Behind a servo motor's bearing lies an open chamber with the encoder in it. This part closes it. Measure z rearward from the chamber's flat rim, x and y from the shaft axis.
- The rim follows a 108 mm circle with a block 75 mm wide on top, up to y 70. The opening is 101 mm across, with a channel 58 mm wide up to y 59.
- The encoder, 50 mm across, stands out to z 9.5 and must not be touched.
- M4 threads in the rim at (±33.3, 50) and (±32, -37.5). The lower two are in bosses, 10 mm across, that stand in the opening flush with the rim.
- A 1 mm rubber gasket lies between; it seals best squeezed by a fifth, whatever the fitter's torque.
- The part must be earthed to the rim although both are painted.
- Coolant spray, IP65. There are 20 mm of room behind the rim.
- 5,000 a year, with no machining if possible.

At this volume a pressure die casting in A380 comes out with its holes, lips and pockets finished. The outside leans 10° above a 1.5 mm band and the screw holes taper, so that the die lets go. The band itself and the 0.8 mm feet in front of it lean 1°, each away from the parting line at the gasket's face, because straight sides would drag in the die.

Squeeze and earthing are solved together. A 0.8 mm foot stands just outside each screw and meets the rim metal to metal. It stops the gasket at 0.8 mm, and with paint masked there it carries the earth. The feet are outside the screws so that the seal can run unbroken on their inner side.

Three lips, 3.5 mm deep, reach into the opening with about 0.7 mm to spare. They carry the gasket and guide the part into place. The cover is 12.2 mm high with a 2.5 mm end wall. With the feet, its inside is 10.5 mm above the rim, 1 mm clear of the encoder. The screws sit on 4 mm lugs in pockets that open to the side, so coolant drains.

The part in build123d (millimetres):

```python
"""Cover. Its z 0 is the face on the gasket, 0.8 behind the chamber's rim; z runs rearward."""

from math import radians, tan
from build123d import *

SIDE = 140
HOUSING_END_AT = 176
MOTOR_LENGTH = 238
CLEARANCE = {3: 3.4, 4: 4.5, 5: 5.5, 6: 6.6, 10: 11}
PLATE_T, BODY_L = 8, 49
PAD_W = 77
BODY_D, BODY_DRAFT = 110, 1.2
CHAMBER_D = 101
COVER_SCREW, COVER_HOLES = 4, [(33.3, 50), (-33.3, 50), (-32, -37.5), (32, -37.5)]
GASKET_GAP = 0.8
FOOT_R, FOOT_OUT = 3.5, 3.2  # a foot outside each screw sets the gasket's squeeze
COVER_AT = HOUSING_END_AT + BODY_L + GASKET_GAP
COVER_H, COVER_WALL, COVER_DRAFT, COVER_LUG, COVER_BAND, LIP_H = MOTOR_LENGTH - COVER_AT, 2.5, 10, 4, 1.5, 3.5
BAND_DRAFT = 1  # on the band and the feet, away from the parting line at z 0
UP = (Align.CENTER, Align.CENTER, Align.MIN)


def body_outline(inset, top, corner):
    """The outline of the chamber's body, which the cover follows: a drum with a block on top."""
    with BuildSketch() as sketch:
        Circle(BODY_D / 2 - inset)
        Rectangle(PAD_W - 2 * inset, top, align=(Align.CENTER, Align.MIN))
        fillet(sketch.vertices().filter_by_position(Axis.Y, 10, top - 1), 5)
        fillet(sketch.vertices().group_by(Axis.Y)[-1], corner)
    return sketch.sketch


COVER_INSET = (BODY_L - PLATE_T) * tan(radians(BODY_DRAFT))
LIPS = [(-28, 62), (146, 62), (243, 54)]  # from, arc
OUTWARD = [Vector(x, min(y, 0)).normalized() for x, y in COVER_HOLES]
FEET = [Vector(hole) + way * FOOT_OUT for hole, way in zip(COVER_HOLES, OUTWARD)]


def cover_room():
    with BuildPart() as room:
        with BuildSketch() as mouth:
            Circle(CHAMBER_D / 2 - 2.7)
            Rectangle(PAD_W - 9, SIDE / 2 - 5, align=(Align.CENTER, Align.MIN))
            with Locations(*COVER_HOLES):
                Circle(6.5, mode=Mode.SUBTRACT)
            fillet([v for v in mouth.vertices() if abs(v.Y) > 10], 2.5)
        extrude(amount=COVER_H - COVER_WALL, taper=COVER_DRAFT / 2)
        fillet(room.edges().group_by(Axis.Z)[-1], 1)
    return room.part


with BuildPart() as cover:
    # The outline lies at the band's top: the band widens from it to the parting line, and the rest narrows
    band_top = Plane.XY.offset(COVER_BAND) * body_outline(COVER_INSET, SIDE / 2 - 1, 4)
    extrude(band_top, amount=-COVER_BAND, taper=-BAND_DRAFT)
    extrude(band_top, amount=COVER_H - COVER_BAND, taper=COVER_DRAFT)
    fillet(cover.edges().group_by(Axis.Z)[-1], 1.5)
    add(cover_room(), mode=Mode.SUBTRACT)
    # Three lips carry the gasket and guide the cover into the chamber
    with BuildSketch():
        for start, angle in LIPS:
            with BuildLine(mode=Mode.PRIVATE):
                arc = CenterArc((0, 0), CHAMBER_D / 2 - 1.65, start, angle)
            SlotArc(arc, 1.9)
    extrude(amount=-LIP_H, taper=4)
    # The screws draw four feet down on the chamber's rim; both are masked from paint there, and earth the cover
    with BuildSketch():
        with Locations(*FEET):
            Circle(FOOT_R)
        with Locations(*[Vector(hole) - way * 5 for hole, way in zip(COVER_HOLES, OUTWARD)]):
            Circle(7.7, mode=Mode.SUBTRACT)
        add(body_outline(COVER_INSET, SIDE / 2 - 1, 4), mode=Mode.INTERSECT)
    extrude(amount=-GASKET_GAP, taper=BAND_DRAFT)
    # Pockets for the screw heads, open to the side
    with BuildSketch(Plane.XY.offset(COVER_H + 1)):
        for hole, way in zip(COVER_HOLES, OUTWARD):
            SlotCenterPoint(Vector(hole) + way * 6, hole, 9.6)
    extrude(amount=COVER_LUG - COVER_H - 1, taper=4, mode=Mode.SUBTRACT)
    with Locations(*COVER_HOLES):
        Cone(CLEARANCE[COVER_SCREW] / 2 + 0.35, CLEARANCE[COVER_SCREW] / 2, COVER_LUG, align=UP, mode=Mode.SUBTRACT)

result = cover.part
```
